Requirements for the right wall of a benchtop robot's base, 502 mm long, which also carries one column of the bridge. x runs inward from the outer face, y rearward from the front end, z up from the bench.

- Column on the outer face: four M6 bolts with slot-8 nuts, 22 long and 13.5 wide, at y = 418 and 492, z = 35 and 117; two 4 mm dowels at the same y, z = 22.
- Column load: 150 N down; tipping sideways, 29 N m in use and 210 N m for an instant in a crash.
- Two cross members on the inner face, x = 22: M4 screws at y = 10, 30, 370 and 390; dowels at y = 20 and 380; all at z = 117.
- Floor under z = 17: M4 at x = 15, y = 30, 180, 330 and 480.
- Rear panel: M4 at x = 11, z = 47.5 and 104.5.
- A 1.5 mm deck slides in from behind, its underside at z = 128.5.
- Motor and sensor leads pass to the column near y = 467, z = 76.

Yearly need: 500.

Almost everything here runs the full length, so an extrusion in 6063-T6 does most of the work: two slots for the column's nuts, a 1.9 mm groove for the deck and two screw channels for the rear panel.

The slots lie 82 mm apart. In a crash the tipping moment pulls 210 / 0.082 = 2,560 N on one slot, or 640 N on each lip of a nut. The lips are 4.5 mm thick, so they see 640 × 2.6 / (22 × 4.5² / 6) = 22 MPa. Behind each slot 8.5 mm of metal remains, and the cross members' screws clamp on it from inside the upper slot. The foot below the lower slot is solid, so it takes both the column's dowels and the floor's threads.

Between the slots the section is hollow with 4 mm walls. The cable way, 44 mm high and 20 mm wide, lies wholly in that hollow and cuts only two thin walls. An outer skirt hangs 5 mm lower and hides the floor's edge. Nine shallow grooves line the outer face.

The model, in build123d:

```python
"""Right side. The outer face lies on x = 0 and the part extends toward -x, so the brief's x = 22 is -22 here; y and z are as in the brief."""

from build123d import *

UP = (0, 0, 1)
DOWN = (0, 0, -1)
RIGHT = (1, 0, 0)
BACK = (0, 1, 0)
G18 = 9.728  # pipe thread G1/8, ISO 228
NOSE_D = 15  # cartridge nose S15 x 2.5
PITCH = {3: 0.5, 4: 0.7, 5: 0.8, 6: 1, G18: 0.907, NOSE_D: 2.5}
CORE = {3: 2.5, 4: 3.3, 5: 4.2, 6: 5, G18: 8.8, NOSE_D: 12.5}
CLEAR = {3: 3.4, 4: 4.5, 5: 5.5, 6: 6.6}
DOWEL_TIGHT, DOWEL_FREE, DOWEL_PILOT, DOWEL_IN = 3.98, 4.03, 3.8, 7  # for ISO 2338 4 x 12
PORT_DEEP = 14  # tapped length of an extrusion's screw port
HALF, DEPTH, BASE_LOW, BASE_TOP = 230, 502, 17, 132
SIDE_W, SIDE_SKIRT, SIDE_WALL = 22, 5, 4
SLOT_Z, SLOT_GAP, SLOT_LIP, SLOT_W, SLOT_DEEP = (35, 117), 8.2, 4.5, 16, 13.5  # profile groove 8
SIDE_PORT_Z, SIDE_PORT_IN = (47.5, 104.5), 11
RIB_Z, RIB_PITCH, RIB_COUNT = 60, 4, 9
DECK_Z = 128.5
DECK_GROOVE = 1.9
DECK_IN = 3
CROSS_W = 40
CROSS_Y = (0, 360)
CROSS_SCREWS = (10, 30)
FLOOR_SCREW_X, FLOOR_SCREW_Y = 215, (30, 180, 330, 480)
WAY_Y, WAY_W, WAY_L, WAY_Z = 467.5, 20, 44, (76, 468)  # cable way through the right side and column
COLUMN_Y = 405
COLUMN_BOLTS = (13, 87)
COLUMN_DOWEL_Z = 22
WINDOW_R = 6.5


def facing(point, way):
    return Location(Plane(point, z_dir=way))


def patch(x0, x1, y0, y1, radius=0, mode=Mode.ADD):
    """A rectangle between limits, in the open sketch."""
    with Locations(((x0 + x1) / 2, (y0 + y1) / 2)):
        if radius:
            RectangleRounded(abs(x1 - x0), abs(y1 - y0), radius, mode=mode)
        else:
            Rectangle(abs(x1 - x0), abs(y1 - y0), mode=mode)


def rod(d, z0, z1, mode=Mode.ADD):
    with Locations((0, 0, (z0 + z1) / 2)):
        Cylinder(d / 2, abs(z1 - z0), mode=mode)


def outline(*corners):
    """A sketch through corners (x, y) or (x, y, radius)."""
    with BuildSketch() as sketch:
        Polygon(*[corner[:2] for corner in corners], align=None)
        for x, y, radius in [corner for corner in corners if len(corner) == 3]:
            fillet(sketch.vertices().sort_by_distance((x, y, 0))[0], radius)
    return sketch.sketch


def screw_port(at, slit, size=4, boss=0):
    """An extruded screw channel at the tap's core size, open over 60 degrees."""
    with Locations(Location(at, slit)):
        if boss:
            Circle(boss)
        Circle(CORE[size] / 2, mode=Mode.SUBTRACT)
        Rectangle(max(boss, size) + 0.5, CORE[size] / 2, align=(Align.MIN, Align.CENTER), mode=Mode.SUBTRACT)


def drilled(points, way, d, deep):
    """Holes that open toward way."""
    with Locations(*[facing(point, way) for point in points]):
        rod(d, -deep, 0, Mode.SUBTRACT)


def tapped(points, way, size, deep):
    """Blind threads, drilled three pitches deeper."""
    drilled(points, way, size, deep)
    drilled(points, way, CORE[size], deep + 3 * PITCH[size])


def dowelled(points, way):
    drilled(points, way, DOWEL_TIGHT, DOWEL_IN + 1)
    drilled(points, way, DOWEL_PILOT, DOWEL_IN + 2.5)


def window(middle, along, way, length, width, radius, deep):
    """A milled opening with round corners, or a slot."""
    with BuildSketch(Plane(middle, along, way)) as sketch:
        if 2 * radius < width:
            RectangleRounded(length, width, radius)
        else:
            SlotOverall(length, width)
    extrude(sketch.sketch, deep, -Vector(way), mode=Mode.SUBTRACT)


def side_section(inward):
    with BuildSketch(Plane.XZ) as section:
        add(outline((0, BASE_LOW - SIDE_SKIRT, 1), (inward * 8, BASE_LOW - SIDE_SKIRT), (inward * 8, BASE_LOW), (inward * SIDE_W, BASE_LOW), (inward * SIDE_W, BASE_TOP), (0, BASE_TOP, 1.5)))
        for z in SLOT_Z:
            patch(0, inward * SLOT_DEEP, z - SLOT_GAP / 2, z + SLOT_GAP / 2, mode=Mode.SUBTRACT)
            patch(inward * SLOT_LIP, inward * SLOT_DEEP, z - SLOT_W / 2, z + SLOT_W / 2, 1, Mode.SUBTRACT)
        patch(inward * SIDE_WALL, inward * (SIDE_W - SIDE_WALL), SIDE_PORT_Z[0] + 2.5, SIDE_PORT_Z[1] - 2.5, 2, Mode.SUBTRACT)
        for z, slit in zip(SIDE_PORT_Z, (90, 270)):
            screw_port((inward * SIDE_PORT_IN, z), slit)
        patch(inward * 10, inward * 16, BASE_TOP - 4, BASE_TOP, mode=Mode.SUBTRACT)  # groove along the top
        patch(inward * (SIDE_W - DECK_IN), inward * SIDE_W, DECK_Z, DECK_Z + DECK_GROOVE, mode=Mode.SUBTRACT)
        with Locations(*[(0, RIB_Z + k * RIB_PITCH) for k in range(RIB_COUNT)]):
            Rectangle(0.8, RIB_PITCH / 2, mode=Mode.SUBTRACT)
    return section.sketch


def side_ports(inward):
    return [(inward * SIDE_PORT_IN, DEPTH, z) for z in SIDE_PORT_Z]


def cross_screws(x):
    return [(x, y + step, SLOT_Z[1]) for y in CROSS_Y for step in CROSS_SCREWS]


def cross_dowels(x):
    return [(x, y + CROSS_W / 2, SLOT_Z[1]) for y in CROSS_Y]


def column_dowels(x):
    return [(x, COLUMN_Y + y, COLUMN_DOWEL_Z) for y in COLUMN_BOLTS]


inward = -1

with BuildPart() as side:
    extrude(side_section(inward), DEPTH, BACK)
    drilled(cross_screws(inward * SIDE_W), (inward, 0, 0), CLEAR[4], SIDE_W - SLOT_DEEP)
    drilled(cross_dowels(inward * SIDE_W), (inward, 0, 0), DOWEL_FREE, SIDE_W - SLOT_DEEP)
    dowelled(column_dowels(0), (-inward, 0, 0))
    tapped([(inward * (HALF - FLOOR_SCREW_X), y, BASE_LOW) for y in FLOOR_SCREW_Y], DOWN, 4, 7.5)
    drilled(side_ports(inward), BACK, 4, PORT_DEEP)
    if inward < 0:
        window((0, WAY_Y, WAY_Z[0]), UP, RIGHT, WAY_L, WAY_W, WINDOW_R, SIDE_W)

result = side.part
```
